A magnet rotor needs something at each end that closes off the row of magnets and offers metal to remove when the rotor is balanced.

It sits on the shaft's 12 mm ground seat, right against the magnets and their iron core, and has up to 4 mm of length. It must stay put at 4,350 rpm without a screw.

The magnets are wrapped in a thin glass band, 34.2 mm across. The stator's bore is 35 mm. When the stator is lowered over the rotor, the magnets pull it sideways, and the band must not scrape along the teeth. This part should take that contact.

The magnets have alternate poles side by side, and their flux should go into the stator. Quantity: 10,000 a year.

A steel ring would lead flux from one pole to the next, past the stator. Brass doesn't, is heavy enough for balancing, and turns quickly from bar.

The diameter lies between band and bore. At 34.5 mm the ring stands 0.15 mm above the band, so it touches the teeth first, and it still runs 0.25 mm clear of the bore. Edges chamfered by 0.5 mm let it slide past the sheets without catching.

It is 3 mm thick, within the 4 mm, and solid down to the shaft, so there is metal to take away at any angle. The bore of 11.97 mm gives 0.03 mm of press on the seat, which holds the ring without a screw or key.

The part in build123d (millimetres):

```python
"""Balance ring."""

from build123d import *

CORE_SEAT_D = 12
RING_PRESS = 0.03
RING_D, RING_T, RING_CHAMFER = 34.5, 3, 0.5  # the rings stand above the band, and keep it off the stator's teeth as the rotor goes in
outer = RING_D
inner = CORE_SEAT_D - RING_PRESS
length = RING_T
edge = RING_CHAMFER

with BuildPart() as ring:
    with BuildSketch():
        Circle(outer / 2)
        Circle(inner / 2, mode=Mode.SUBTRACT)
    extrude(amount=length)
    if edge:
        chamfer(ring.edges().filter_by(GeomType.CIRCLE), edge)

result = ring.part
```
